We need the piece that fixes a 20 kg table-top robot arm to its table. The arm's bolts and the table's don't line up, so this part joins the two patterns.

Take the arm's axis as datum, x across and y to the rear. The arm's foot is flat and 160 mm in diameter. Its four M8 screws lie on a 136 mm circle at 45° and reach 13 mm below the foot. Two 6 × 12 mm dowels at x = 72 and x = −70 mm, y = 0, locate it and enter the foot by half their length. The table takes M8 bolts at x = ±80 mm, y = −80 and 110 mm. Nothing may stand above the face round the foot.

An emergency stop tips the arm with 200 Nm in any direction. Stay within 240 × 240 mm. The table is wiped down daily. We build 600 a year.

The part has to hold threads, dowels and sunk bolt heads in one flat piece, so I mill it from 6061-T6, 184 × 214 × 20 mm, about 2.1 kg.

The 20 mm thickness gives the foot's screws their full 13 mm of thread, 1.6 diameters in aluminium. The M8 table bolts sit in counterbores 9 mm deep, so their 8 mm heads lie 1 mm under the face, with 11 mm of metal below them. Tipped over a long edge, the plate loads two bolts 172 mm away: 200 / 0.172 / 2 = 580 N each, which is little for M8.

The dowel holes are 5.98 mm for a press fit and 7 mm deep. Their unequal distances let the foot go on one way only. All holes are made from the top in one holding, which keeps both patterns true to each other. The outer edges and the counterbores' mouths are broken 0.4 mm for the people who wipe round them.

The part in build123d (millimetres):

```python
"""Plate."""

import math
from build123d import *

CLEARANCE = {2: 2.4, 2.5: 2.9, 3: 3.4, 4: 4.5, 5: 5.5, 6: 6.6, 8: 9}
HEAD = {2: 3.8, 2.5: 4.5, 3: 5.5, 4: 7, 5: 8.5, 6: 10, 8: 13}
DRILL_POINT = 140
LEAD_IN = 0.4
PRESS = -0.02
PLATE_W, PLATE_D, PLATE_T, PLATE_BACK = 184, 214, 20, 15
TABLE_BOLTS = (160, 190)  # M8, into the table's slots
BASE_SCREWS = (136, 4, 8, 20)
BASE_PIN, BASE_PINS = (6, 12), ((72, 0), (-70, 0))  # unequal, so that the foot goes on one way only
ON_FLOOR = (Align.CENTER, Align.CENTER, Align.MIN)


def section(*corners):
    """Half the section of a turned piece, from corners (diameter, z) or (diameter, z, chamfer)."""
    spots, points = [Vector(c[0] / 2, c[1]) for c in corners], []
    for k, (corner, spot) in enumerate(zip(corners, spots)):
        neighbours = (spots[k - 1], spots[(k + 1) % len(spots)])
        points += [spot + (n - spot).normalized() * corner[2] for n in neighbours] if len(corner) > 2 else [spot]
    with BuildSketch(Plane.XZ) as half:
        Polygon(*points, align=None)
    return half.sketch


def turned(*corners):
    with BuildPart() as solid:
        revolve(section(*corners), Axis.Z)
    return solid.part


def sleeve(bore, outside, start, end):
    return turned((bore, start), (outside, start), (outside, end), (bore, end))


def drill_point(d):
    return d / 2 / math.tan(math.radians(DRILL_POINT / 2))


def drilled(d, depth):
    """A hole down from z = 0 that ends in the drill's point."""
    return turned((0, 0), (d, 0), (d, -depth), (0, -depth - drill_point(d)))


def counterbored(m, grip, above):
    """Room for a cap screw whose head bears on z = 0."""
    return turned((0, above), (HEAD[m] + 0.5, above), (HEAD[m] + 0.5, 0), (CLEARANCE[m], 0), (CLEARANCE[m], -grip), (0, -grip))


def circle_of(screws, z, start=0.0, facing=Location()):
    """The places of a ring of screws (circle, count, ...)."""
    return [Rot(0, 0, start + 360 * k / screws[1]) * Pos(screws[0] / 2, 0, z) * facing for k in range(screws[1])]


def cut(tool, places=(Location(),)):
    add([place * tool for place in places], mode=Mode.SUBTRACT)


with BuildPart() as plate:
    with Locations((0, PLATE_BACK, 0)):
        Box(PLATE_W, PLATE_D, PLATE_T, align=ON_FLOOR)
    fillet(plate.edges().filter_by(Axis.Z), 3)
    chamfer(plate.faces().filter_by(Plane.XY).edges(), LEAD_IN)
    cut(sleeve(0, BASE_SCREWS[2], 0, PLATE_T), circle_of(BASE_SCREWS, 0, 45))
    cut(drilled(BASE_PIN[0] + PRESS, BASE_PIN[1] / 2 + 1), [Pos(*at, PLATE_T) for at in BASE_PINS])
    cut(counterbored(8, PLATE_T, PLATE_T), [Pos(0, PLATE_BACK, PLATE_T - 9) * p for p in GridLocations(*TABLE_BOLTS, 2, 2).local_locations])
    chamfer(plate.faces().sort_by(Axis.Z)[-1].inner_wires().group_by(SortBy.LENGTH)[-1].edges(), LEAD_IN)

result = plate.part
```
